We need the right-hand folding handle of a camping pot, 30,000 a year. It folds flat round the wall and opens to meet its mirror image, so that one hand grips both.

Datum: the pot's axis, x outward through the hinge bracket's middle, z = 0 at the bracket's mid-height.
- Wall: outside radius 48.6 mm.
- Hinge: an upright channel at x = 49.7, y = 7.2, from z = -21 to +21, open at both ends. It takes a 3 mm round bar with 0.25 mm of play. Its back is open until the bracket is welded to the wall, which is done with the handle already in it.
- Bracket: 0.6 mm thick on the wall, 47.5 mm wide, 42 mm high, corners R3.
- Folded, stay within R54.5 and below z = +25.4. Below z = -24.8 stay within R52.3, the mouth of a cup, and above z = -28.

The handle carries 15 N, with the pot's weight acting 50 mm inward of the hinge. It must not bend for good, and it sees flame heat, water and salt.

A single 3 mm leg would see 15 N x 50 mm / 2.65 mm³ = 283 MPa, above the 275 MPa yield of grade 2 titanium wire. So the handle is a loop with two legs 48 mm apart, which turn the moment into a push and pull of about 16 N each. The stress in the tight bends still has to be tested.

The wire is bent on a former. Its two ends point at each other, each 22 mm long from its leg, and lie in the channel, one from above and one from below. Only 4 mm is left between them, too little to spring them over the 42 mm bracket, so they are laid in from behind before the bracket is welded on. The legs just outside the channel stop the handle sliding out.

The loop is nearly triangular: a level lower leg, a tip, and a side slanting up to a short top leg. Gentle bows of R45 and R115 make the long sides follow the wall, so it stows inside the limits. At the top shoulder the wire stands about 1 mm off the wall, to pass over the bracket's corner. Both cut ends have 0.3 mm chamfers.

The part in CadQuery (millimetres):

```python
"""Pot handle right."""

from math import degrees, radians, sin, tan
import cadquery as cq

POT_R = 48.6
BRACKET_H = 42
HINGE_PITCH = 14.5
WALL_PLAY = 0.15
WIRE_D, WIRE_BEND_R, WIRE_CHAMFER = 3, 3, 0.3
HANDLE_H, HANDLE_RISE = 48, 2.5  # between its legs; top leg over the bracket
POT_REACH = 47.5
TIP_CORNER, HANDLE_SLOPE = 4.5, 51
SHOULDER_REACH, SHOULDER_GAP, SHOULDER_R = 13.5, 1, 4
LEG_BOW_AT, LEG_BOW_R = 24, 45
SLANT_BOW_AT, SLANT_BOW_R = 18, 115
WIRE_END = 22  # from each leg to the wire's end in the channel


def round_wall(radius, way, gap=0, z=0):
    """The place `way` round a wall from the bracket's middle and `gap` outside it; its x points outward."""
    turn = cq.Location((0, 0, 0), (0, 0, 1), degrees(way / radius))
    return turn * cq.Location((radius + gap, 0, z))


def hinge(radius, side):
    return round_wall(radius + WALL_PLAY + WIRE_D / 2, side * HINGE_PITCH / 2)


def handle_corners(radius, reach, side):
    """The wire's corners from its lower end to its upper, and the bend radius at each; z = 0 is the bracket's middle."""
    lie_r = radius + WIRE_D / 2
    top = BRACKET_H / 2 + HANDLE_RISE
    low = top - HANDLE_H
    pivot = hinge(radius, side)
    tip = round_wall(lie_r, side * (HINGE_PITCH / 2 + reach), z=low)  # here it lies on the wall
    slant_z = (SLANT_BOW_AT + TIP_CORNER) * tan(radians(HANDLE_SLOPE))
    places = [pivot * cq.Location((0, 0, low + WIRE_END)), pivot * cq.Location((0, 0, low)),
              tip * cq.Location((0, -side * LEG_BOW_AT, 0)), tip * cq.Location((0, side * TIP_CORNER, 0)),
              tip * cq.Location((0, -side * SLANT_BOW_AT, slant_z)),
              round_wall(lie_r, side * (HINGE_PITCH / 2 + SHOULDER_REACH), SHOULDER_GAP, top),
              pivot * cq.Location((0, 0, top)), pivot * cq.Location((0, 0, top - WIRE_END))]
    return ([cq.Vector(*p.toTuple()[0]) for p in places],
            [WIRE_BEND_R, LEG_BOW_R, WIRE_BEND_R, SLANT_BOW_R, SHOULDER_R, WIRE_BEND_R])


def bent_path(corners, radii):
    """Straight lines between the corners, with an arc of the given radius at each inner corner."""
    edges = []
    start = corners[0]
    for before, corner, after, r in zip(corners, corners[1:], corners[2:], radii):
        back = (before - corner).normalized()
        ahead = (after - corner).normalized()
        half = back.getAngle(ahead) / 2
        setback = r / tan(half)
        arc_start = corner + back * setback
        arc_middle = corner + (back + ahead).normalized() * (r / sin(half) - r)
        arc_end = corner + ahead * setback
        edges.append(cq.Edge.makeLine(start, arc_start))
        edges.append(cq.Edge.makeThreePointArc(arc_start, arc_middle, arc_end))
        start = arc_end
    edges.append(cq.Edge.makeLine(start, corners[-1]))
    return cq.Wire.assembleEdges(edges)


radius = POT_R
reach = POT_REACH
side = 1

corners, radii = handle_corners(radius, reach, side)
loop = (
    cq.Workplane("XY", origin=corners[0].toTuple())
    .circle(WIRE_D / 2)
    .sweep(bent_path(corners, radii))
    .faces("%PLANE").edges().chamfer(WIRE_CHAMFER)
)

result = loop
```
